The robot's two side rockers are linked across the hull so that it takes their mean angle. This lever stands on a rocker and pushes the link.

Datum: the centre of the flat top of the rocker's tube, which is 40 mm wide and runs fore and aft.

- The link's M10 screw crosses 197 mm above the datum, square to the tube.
- The rod end's ball is 14 mm wide, its middle 13 mm inboard of the tube's centre plane, with a 2 mm washer between ball and lever. The lock nut sits on the outboard side.
- A cover lies 227 mm above the tube.

The hull's pitching on ramps and in hard stops puts up to 400 N on the screw, forward or back. It works outdoors and is permanently joined to the aluminium tube. 120 a year.

The force lies fore and aft, so a flat plate standing on edge along the tube takes it in its stiff direction. I cut it by laser from 8 mm 6061, which welds to the tube. Centred on the tube, 8 mm puts its inboard face exactly against the washer.

It tapers from a 130 mm foot to 28 mm at the top, as the bending does. At the foot 400 × 197 = 79 N m gives only 3.5 MPa. There is metal to spare, so two holes of 64 and 40 mm lighten it. At the upper one, 400 × 69 = 27.6 N m on the remaining section gives about 6 MPa. The ball pushes 13 mm beside the plate's middle, so the force also twists it, by 400 × 13 = 5.2 N m. Each of the two strips beside that hole, 14 mm wide and 8 mm thick, takes half of it. That adds a shear of 2600 / (0.24 × 14 × 8²), about 12 MPa, which is small for welded 6061 too.

The eye is drilled to 10.2 mm in a jig, closer than a usual clearance hole, because play there becomes play in the hull's angle. The top ends 15 mm above the eye, 15 mm below the cover.

The part in CadQuery (millimetres):

```python
"""Rocker horn, drawn lying flat: x runs along the tube, y up from its top, z across it. The brief's datum lies at z = 4, halfway through the plate."""

import cadquery as cq

ROCKER_Z = 346
ROCKER_T = 12
BEAM_H = 60
HORN_T = 8
HORN_FOOT = 130
LINK_Z = 615

eye = LINK_Z - (ROCKER_Z + ROCKER_T + BEAM_H)
horn = (
    cq.Workplane("XY")
    .polyline([(HORN_FOOT / 2, 0), (14, eye + 15), (-14, eye + 15), (-HORN_FOOT / 2, 0)])
    .close()
    .extrude(HORN_T)
    .edges("|Z")
    .edges(">Y")
    .fillet(10)
)
for d, y in [(10.2, eye), (64, 58), (40, 128)]:
    horn = horn.faces(">Z").workplane(origin=(0, 0, 0)).center(0, y).hole(d)

result = horn
```
